We need a bracket that holds a cable trough beside a box beam, indoors. Take as datum the point on the beam's vertical side face that is level with the trough's underside.

- The beam's flat face runs from 56 to 415 mm above the datum.
- At the columns, plates under the beam stick out 80 mm from that face, between 14.5 mm below and 35.5 mm above the datum. The same bracket must pass them. Heads of M24 bolts stand on these plates, up to 50.5 mm above the datum and 19 to 61 mm out; brackets come beside them, never over one.
- The trough is 330 mm wide and 280 mm high, centred 310 mm out. Two M6 screws come down through its floor, 210 and 410 mm out.

Trough, chains and cables put about 0.8 kN on each bracket, centred under the trough. There is free room below. We use 120 a year.

The load hangs below the only face that can carry it, with a plate edge in between. A flat profile solves this in one piece: laser-cut from 15 mm S235, with its inner edge welded to the beam from 60 to 280 mm above the datum.

From there it comes down as a post between 88 and 142 mm out. That leaves 8 mm to the projecting plates and 3 mm to the trough's side. Below, a bar 60 mm deep runs out to 475 mm, the trough's full width.

The post is the weakest place. It is 54 mm wide, and 0.8 kN acts 195 mm from its middle: 156 N·m over 7,290 mm³ gives 21 MPa.

The thickness comes from the screws instead. M6 holes are tapped 16 mm deep into the top edge, and 15 mm leaves 4.5 mm of metal on each side. They are drilled in a jig after cutting.

The part in build123d (millimetres):

```python
"""Trough arm."""

from build123d import *

def grid(xs, ys):
    return [(x, y) for x in xs for y in ys]


def spaced(pitch, count, middle=0.0):
    return [middle + pitch * (k - (count - 1) / 2) for k in range(count)]


PITCH = {3: 0.5, 4: 0.7, 5: 0.8, 6: 1, 8: 1.25, 10: 1.5, 12: 1.75, 16: 2, 18: 1, 20: 2.5, 24: 3}  # coarse threads, but for the fine M18 x 1
ROW = 4725
TUBE = 400
X_TROUGH = (330, 280, 2980)
X_TROUGH_X = -5235
TROUGH_GAUGE = 200
TROUGH_SCREWS = grid(spaced(TROUGH_GAUGE, 2), spaced(X_TROUGH[2] / 2, 2))
TROUGH_ARM = (475, 60, 15)
HIGH = (Align.CENTER, Align.CENTER, Align.MAX)
X, Y, Z = Vector(1, 0, 0), Vector(0, 1, 0), Vector(0, 0, 1)


def on(origin, z=Z, x=None):
    """A place: its origin, and the ways that its z and x point."""
    return Plane(origin, x_dir=x or (Y if abs(Vector(z).normalized().X) > 0.9 else X), z_dir=z).location


def holes(spots, d, depth=None, face=Location()):
    """Plain holes that go down from a face, or right through."""
    with Locations(face), Locations(*spots):
        if depth:
            Cylinder(d / 2, depth, align=HIGH, mode=Mode.SUBTRACT)
        else:
            Hole(d / 2)


def tapped(spots, d, depth, face=Location()):
    """Blind tapped holes, drilled three pitches deeper than the thread."""
    holes(spots, d, depth, face)
    holes(spots, round(d - PITCH[d], 1), depth + 3 * PITCH[d], face)


long, high, thick = TROUGH_ARM
with BuildPart() as part:
    with BuildSketch():
        Polygon((0, 60), (88, 45), (88, -high), (long, -high), (long, 0), (142, 0), (142, 120), (0, 280), align=None)
    extrude(amount=thick)
    tapped([(x - X_TROUGH_X - ROW - TUBE / 2, -thick / 2) for x, y in TROUGH_SCREWS if y > 0], 6, 16, on((0, 0, 0), Y))

result = part.part
```
